The screw of a tube flaring tool presses a swivelling head down on the tube. Distances are upward from the centre of the thrust ball.

- Ball: 6 mm. It should turn with the screw and slide in the swivel.
- Swivel: a 10 mm bore that ends at 8.7 mm. A snap ring of 0.8 mm wire, 10 mm across its centreline, sits in the bore at 4.7 mm. It must close fully inside the bore during fitting, then lift the swivel.
- Frame: an M14 x 1.5 thread 21.5 mm long. It starts at 9 mm with the screw raised and at 35 mm with it lowered. The screw's lower end enters through it from above.
- Handle: a 6.5 mm rod across the top, free to slide.
- Load: 4 kN of thrust with 6 N m of torque. The screw must hold its place when let go.
- 5,000 a year, wiped with oil now and then.

The lead angle of M14 x 1.5 is 2.1°, so the screw holds by friction. It is turned from 42CrMo4 with the tip hardened and ground, and blackened.

The tip has a 90° seat, 5 mm across, which grips the ball so that it slides in the swivel instead. Behind it a 9.9 mm journal runs in the bore. Its groove is 8.2 mm in diameter because the wire, closed inside the 10 mm bore, leaves only 10 - 1.6 = 8.4 mm. This is the thinnest section under thrust: 4000/52.8 = 76 MPa.

An 8.8 mm neck gives the thread a place to run out. The thread covers the frame fully at the lowest position, and about 6 mm of it is still engaged with the screw raised, when there is no load.

The head is 15 mm across with a 6.7 mm cross hole for the rod. Countersunk mouths take the edges off the hole.

The model, in FreeCAD:

```python
"""Feed screw. Heights are from its tip, which lies 1.74 mm above the ball's centre."""

from math import radians, tan
import FreeCAD as App
import Part
from FreeCAD import Vector

CHAMFER = 0.5
FEED_D, FEED_PITCH = 14, 1.5
FEED_CREST = FEED_D - 0.15  # class 6g
FEED_DEPTH, FEED_ROOT, FEED_START, FEED_TURNS = 0.9, 0.25, 18.5, 29
SCREW_L, HEAD_D, HEAD_L, HEAD_R = 77.5, 15, 13.5, 1
NECK_D, NECK_L = 8.8, 18.5
CROSS_HOLE, CROSS_MOUTH, CROSS_Z = 6.7, 9, 71
BALL_SEAT = 5
JOURNAL_D, JOURNAL_L, JOURNAL_RAMP = 9.9, 5.5, 1.3  # runs in the swivel
RING_Z = 3
NECK_GROOVE_D, NECK_GROOVE_W = 8.2, 1.1  # the ring closes into it as the swivel goes on, and its flank pushes the ring home


def profile(points):
    """A closed wire through these (radius, height) points."""
    corners = [Vector(r, 0, z) for r, z in points]
    return Part.makePolygon(corners + corners[:1])


def thread_groove(root, mouth, start, turns):
    """The groove of the feed thread between these radii, a turn at a time from the height start."""
    half = FEED_ROOT / 2 + abs(mouth - root) * tan(radians(30))
    path = Part.Wire(Part.makeHelix(FEED_PITCH, FEED_PITCH, root).Edges)
    section = profile([(root, -FEED_ROOT / 2), (mouth, -half), (mouth, half), (root, FEED_ROOT / 2)])
    turn = path.makePipeShell([section], True, True)
    return [turn.translated(Vector(0, 0, start + k * FEED_PITCH)) for k in range(turns)]


def make_feed_screw():
    journal, neck, head, under_head = JOURNAL_D / 2, NECK_D / 2, HEAD_D / 2, SCREW_L - HEAD_L
    groove_low, groove_high = RING_Z - NECK_GROOVE_W / 2, RING_Z + NECK_GROOVE_W / 2
    outline = profile([
        (0, BALL_SEAT / 2), (BALL_SEAT / 2, 0), (journal - CHAMFER, 0), (journal, CHAMFER),
        (journal, groove_low), (NECK_GROOVE_D / 2, groove_low), (NECK_GROOVE_D / 2, groove_high), (journal, groove_high),
        (journal, JOURNAL_L), (neck, JOURNAL_L + JOURNAL_RAMP), (neck, NECK_L),
        (FEED_CREST / 2, NECK_L + FEED_CREST / 2 - neck), (FEED_CREST / 2, under_head),
        (head, under_head + head - FEED_CREST / 2), (head, SCREW_L), (0, SCREW_L),
    ])
    screw = Part.Face(outline).revolve(Vector(0, 0, 0), Vector(0, 0, 1), 360)
    top_edges = [e for e in screw.Edges if e.BoundBox.ZMin > SCREW_L - 0.01]
    screw = screw.makeFillet(HEAD_R, top_edges)
    for turn in thread_groove(FEED_CREST / 2 - FEED_DEPTH, FEED_CREST / 2 + 0.05, FEED_START, FEED_TURNS):
        screw = screw.cut(turn)
    screw = screw.cut(Part.makeCylinder(CROSS_HOLE / 2, 2 * HEAD_D, Vector(-HEAD_D, 0, CROSS_Z), Vector(1, 0, 0)))
    for side in (1, -1):
        # 90 degree countersink, carried on past the head
        tip = Vector(side * (head - CROSS_MOUTH / 2), 0, CROSS_Z)
        screw = screw.cut(Part.makeCone(0, CROSS_MOUTH, CROSS_MOUTH, tip, Vector(side, 0, 0)))
    return screw


result = make_feed_screw()
Part.show(result)
```
